At each end of a rescue vehicle, two level rails must carry a raised cross bar that holds the stretcher, and this part joins one rail to the bar. Rail and bar are both 40 × 40 mm box tube with 2 mm walls and 4 mm corners; from the knee, where the rail's centreline ends, the bar's centreline lies 104 mm further out and 110 mm higher, at right angles to the rail. A threaded boss of 16 mm diameter for an eye bolt must enter from the underside, 78 mm up from the knee. A bump loads each joint with 1.33 kN downward at the bar; 400 a year.

The same 40 × 40 × 2 S235 tube as its neighbours makes the simplest joint, so this is a sawn length of stock. At the knee the bump gives 1.33 kN × 104 mm = 138 N m. The tube's section modulus is about 3,470 mm³, so the stress is 40 MPa and leaves plenty for the welds.

I set it at 45°. Cutting the lower end at half that angle, 22.5°, gives it the same outline as a rail cut alike, and the walls meet all round.

At 45° the axis runs within about 4 mm of the bar's lower inner edge. I therefore mill a square mouth into the upper end that takes the bar from below and from behind. The bar rests in it during welding, and the weld has two faces. The mouth's corner is rounded by the cutter and relieved to suit the bar's own corner. One 16.5 mm hole in the lower wall takes the boss.

CAD program (CadQuery, mm):

```python
"""Brace."""

import math
import cadquery as cq

WALL, CORNER_R = 2, 4  # wall and corner of the steel tubes
DECK_Z = 582
BOX = 40
KNEE_Y = 860
BRACE_ANGLE = 45
BRACE_L = 148
RAIL_Z = DECK_Z + BOX / 2
BAR_Y = 964
BAR_Z = 712
EYE_BOLT_AT, MOUTH_R = 78, 6
CRUSH_HOLE = 16.5


def rounded_bar(size, r):
    """Square bar along y, up to BRACE_L, with spare length at the start for the mitre."""
    return (
        cq.Workplane("XZ", origin=(0, BRACE_L, 0))
        .rect(size, size)
        .extrude(BRACE_L + BOX)
        .edges("|Y")
        .fillet(r)
    )


MOUTH = cq.Workplane("YZ").transformed(rotate=(0, 0, -BRACE_ANGLE))  # level and plumb, as the brace stands
MOUTH_AT = (BAR_Y - BOX / 2 - KNEE_Y, BAR_Z - BOX / 2 - RAIL_Z)
MOUTH_IN = 4

tube = rounded_bar(BOX, CORNER_R).cut(rounded_bar(BOX - 2 * WALL, CORNER_R - WALL))

# the start leans by half the brace angle
lean = BOX * math.tan(math.radians(BRACE_ANGLE / 2))
mitre = (
    cq.Workplane("YZ")
    .polyline([(-2 * BOX, -BOX), (-lean, -BOX), (lean, BOX), (-2 * BOX, BOX)])
    .close()
    .extrude(BOX, both=True)
)

# takes the cross bar's edge
mouth = MOUTH.moveTo(*MOUTH_AT).rect(2 * BOX, 2 * BOX, centered=False).extrude(BOX, both=True)
mouth_corner = (  # the cutter's corner
    MOUTH.moveTo(MOUTH_AT[0] + MOUTH_IN, MOUTH_AT[1] + MOUTH_IN)
    .circle(MOUTH_R)
    .extrude(BOX, both=True)
)

crush_hole = cq.Workplane("XY").moveTo(0, EYE_BOLT_AT).circle(CRUSH_HOLE / 2).extrude(-BOX)

brace = tube.cut(mitre).cut(mouth.union(mouth_corner)).cut(crush_hole)

result = brace
```
